We need the side bracket that props up the tower shelf at the drive end of a driverless warehouse truck. There is one each side, 240 a year.

Datum: the line where the deck's top meets the bulkhead's rear face. Measure u rearward and z upward.

- The shelf's underside is at z = 715. It carries a post centred at u = 160, and 40 mm inward of the bracket's outer face.
- The post brings down about 35 kg. Allow 1 kN for jolts.
- The bracket stands on the deck, against the bulkhead, and joins all three plates.
- A small cover plate is screwed to its outer face with two M8 screws at u = 57, z = 20 and 50.
- Fitters reach the pump and tank from the side. Keep the space behind u = 130 free below z = 430.

Indoor use. Extra weight at this end helps the truck's balance.

The post stands 160 mm behind the bulkhead, so 1 kN makes 160 N m. An upright plate takes that in its own plane, and needs no folds. I cut it by laser from 15 mm S355 and weld it to deck, bulkhead and shelf.

The top edge runs 200 mm rearward, past the post's centre. Below that the plate narrows to 120 mm, which leaves the fitters their opening. There the bending stress in the plate's own plane is at most 160,000 / (15 x 120² / 6) = 4.4 MPa. The post also stands 32.5 mm inward of the plate's middle, and this bends the plate sideways with at most 32,500 / (120 x 15² / 6) = 7.2 MPa. Together that is 11.7 MPa. Strength would allow much thinner plate, but weight is welcome here, and 15 mm gives the two M8 screws a full thread without nuts.

The inner corner between the wide and narrow parts has a radius of 200, so the load turns down into the leg without a notch. The outline is flat and symmetrical through its thickness, so one cut part serves both sides.

The part in FreeCAD (millimetres):

```python
"""Cheek.

Drawn flat, with its thickness along z. x runs toward the bulkhead and y upward, from the floor under the truck's steering axis.
The brief's datum lies at x = 240, y = 380: its u is 240 - x, and its z is y - 380.
"""

import math

import FreeCAD as App
import Part
from FreeCAD import Vector

PLATE = 20
BODY_TOP = 1110
SKIRT_T = 15
DECK_Z = 360
DECK_TOP = DECK_Z + PLATE
BULKHEAD_Y = 240
CHEEK_Y = 120
SHELF_Y = 0
SHELF_Z = BODY_TOP - SKIRT_T
OVAL_Y = 183
OVAL_HOLES = (400, 430)


def outline(*corners):
    """A closed outline. A corner's third number rounds it."""
    points = [Vector(c[0], c[1], 0) for c in corners]
    turns = []
    for i, corner in enumerate(corners):
        p = points[i]
        if len(corner) < 3:
            turns.append((p, None, p))
            continue
        radius = corner[2]
        back = (points[i - 1] - p).normalize()
        ahead = (points[(i + 1) % len(points)] - p).normalize()
        half = back.getAngle(ahead) / 2
        start = p + back * (radius / math.tan(half))
        middle = p + (back + ahead).normalize() * (radius / math.sin(half) - radius)
        end = p + ahead * (radius / math.tan(half))
        turns.append((start, middle, end))
    edges = []
    for i, (start, middle, end) in enumerate(turns):
        edges.append(Part.LineSegment(turns[i - 1][2], start).toShape())
        if middle is not None:
            edges.append(Part.Arc(start, middle, end).toShape())
    return Part.Face(Part.Wire(edges))


def bores(shape, diameter, places):
    """Plain holes right through. At a thread's own diameter they are tapped."""
    return shape.cut([Part.makeCylinder(diameter / 2, SKIRT_T + 2, Vector(x, y, -1)) for x, y in places])


cheek = outline((CHEEK_Y, DECK_TOP), (BULKHEAD_Y, DECK_TOP), (BULKHEAD_Y, SHELF_Z), (SHELF_Y + 40, SHELF_Z),
                (SHELF_Y + 40, SHELF_Z - 50, 40), (CHEEK_Y, SHELF_Z - 200, 200)).extrude(Vector(0, 0, SKIRT_T))
cheek = bores(cheek, 8, [(OVAL_Y, z) for z in OVAL_HOLES])

result = cheek
Part.show(result)
```
